- Holds a picture card still while a toy reads the code on its lower edge.
- Datum: middle of the card's lower edge at rest; z up, front at −y.
- Card: 50 wide, 0.4 thick, dropped in from above by a child of three. Eight code blocks, 5.6 apart and centred on x 0, fill the lowest 5 mm.
- Sensor board: 66 wide, z −20.5 to 7.5, upright, its component face at y −3.1 and looking at the card. Holes for 2.2 mm screws at x ±29, z 4.
- Above: a funnel delivers the card at z 12.5 through a gap 50.8 wide and 1.4 from front to back, centred on y 0. Two bosses for 2.2 mm screws end at the same level, at (±32, −8.1).
- Each sensor should see only its own block.
- Load: a push on the card by hand. Dry, indoors. 60,000 a year.

A three-year-old lets go of the card anywhere, so the guide must square it up. The slot narrows to 50.5 x 1.1 mm at its floor and has a 15° lead-in at the top, where the card leaves the funnel. A closed floor 1.6 mm thick stops the card and sets the height of the code.

In front of each block is a window 4 mm wide and 3.6 high. The 1.6 mm bars left between the windows are there to screen each sensor from its neighbours' light. In a plain 1.7 mm wall they stop 0.85 mm short of the board, and light passes through that gap, so a frame round the windows carries them 0.75 mm further forward, to 0.1 mm from the board. The sensors then stand inside the windows. The board's designer is asked to keep each sensor with its solder within 3.7 x 3.3 mm, which allows for the board's play, and to place no other part within x ±23 and z −0.7 to 5.7. Two blocks beside the slot carry the sensor board, so board and card are located by one piece. There remain the card's side play of 0.25 mm each way and the board's of 0.15 mm in its 2.5 mm screw holes.

A 2 mm plate at the top hangs the guide from the two bosses. It is ABS, coloured with carbon black so that no light passes through the bars, injection moulded and drawn vertically for the slot; one slide from the front forms the windows, their frame and the board's seat.

CAD program (CadQuery, mm):

```python
"""Card guide. The brief's datum lies at (0, 20.6, 133.5) here."""

import math
import cadquery as cq

WALL = 2
DRAFT = 0.7  # on walls that look upright
PILOT_S = 1.75
CLEAR_S = 2.5
CREST_FOOT = 146
CREST_FRONT = 18.6
CREST_FACE_T = 1.3
SLOT_T = 1.4
CARD_W = 50
GUIDE_FLOOR, GUIDE_T, GUIDE_SCREWS = 133.5, 1.6, [(32, 12.5), (-32, 12.5)]
CODE_BITS, CODE_PITCH, CODE_BAND = 8, 5.6, 5
READER_Y = 17.5
READER_SCREW_X = 29
SLOT_Y = CREST_FRONT + CREST_FACE_T
CODE_Z = GUIDE_FLOOR + CODE_BAND / 2
CODE_X = [(k - (CODE_BITS - 1) / 2) * CODE_PITCH for k in range(CODE_BITS)]


def lean(height, draft=DRAFT):
    return abs(height) * math.tan(math.radians(draft))


def pilot(x, z, mouth, depth, d):
    """A drafted hole along +y for a thread-forming screw, with a lead-in; d is its diameter half way down."""
    half = lean(depth, 0.6)
    at, along = cq.Vector(x, mouth, z), cq.Vector(0, 1, 0)
    hole = cq.Solid.makeCone((d + half) / 2, (d - half) / 2, depth, at, along)
    neck = (d + half - 0.1) / 2
    lead_in = cq.Solid.makeCone(neck + 0.3, neck, 0.3, at, along)
    return cq.Workplane(obj=hole).union(cq.Workplane(obj=lead_in))


def rib(x, y, root, tip, draft=DRAFT, plane="XY"):
    """A drafted rib or block along the plane's normal; x and y are its spans at the tip."""
    (x0, x1), (y0, y1) = x, y
    more = 2 * lean(tip - root, draft)
    return (
        cq.Workplane(plane)
        .workplane(offset=root)
        .center((x0 + x1) / 2, (y0 + y1) / 2)
        .rect(x1 - x0 + more, y1 - y0 + more)
        .workplane(offset=tip - root)
        .rect(x1 - x0, y1 - y0)
        .loft(ruled=True)
    )


def whole(half):
    """A symmetric outline from its points on the +x side."""
    return [*half, *((-x, y) for x, y in reversed(half))]


GUIDE_Y = SLOT_Y + SLOT_T / 2  # middle of the card's way
READER_SCREW_Z = CODE_Z + 1.5


def guide_slot():
    half = CARD_W / 2 + 0.25
    x, y = (-half, half), (GUIDE_Y - 0.55, GUIDE_Y + 0.55)
    return rib(x, y, CREST_FOOT + 1, GUIDE_FLOOR).union(rib(x, y, CREST_FOOT + 1, CREST_FOOT - 2.5, 15))


def code_windows():
    return (
        cq.Workplane("XZ", origin=(0, 10, CODE_Z))
        .pushPoints([(x, 0) for x in CODE_X])
        .rect(4, 3.6)
        .extrude(-(GUIDE_Y - 10))
    )


def reader_holes():
    return pilot(READER_SCREW_X, READER_SCREW_Z, READER_Y, 7, PILOT_S).mirror("YZ", union=True)


plate = CREST_FOOT - WALL
guide = (
    cq.Workplane("XY", origin=(0, 0, plate))
    .polyline(whole([(28.5, 14), (28.5, 9.5), (35.5, 9.5), (35.5, 27)]))
    .close()
    .pushPoints(GUIDE_SCREWS)
    .circle(CLEAR_S / 2)
    .extrude(WALL)
)
card_walls = rib(
    (-CARD_W / 2 - 2, CARD_W / 2 + 2),
    (GUIDE_Y - 0.6 - GUIDE_T, GUIDE_Y + 0.6 + GUIDE_T),
    plate,
    GUIDE_FLOOR - GUIDE_T,
)
reader_bosses = rib(
    (READER_SCREW_X - 2.4, READER_SCREW_X + 2.4),
    (READER_Y - 1, READER_Y + 5.6),
    plate,
    READER_SCREW_Z - 2.6,
).mirror("YZ", union=True)
reader_space = cq.Workplane("XY", origin=(0, 0, 120)).box(400, READER_Y, plate - 120, centered=(True, False, False))

# frame that carries the bars between the windows to 0.1 mm from the board
frame = rib(
    (CODE_X[0] - 3.2, CODE_X[-1] + 3.2),
    (CODE_Z - 3, CODE_Z + 3),
    -READER_Y - 1.5,
    -READER_Y - 0.1,
    plane="XZ",
)

result = (
    guide.union(card_walls)
    .union(reader_bosses)
    .cut(reader_space)
    .union(frame)
    .cut(guide_slot())
    .cut(code_windows())
    .cut(reader_holes())
)
```
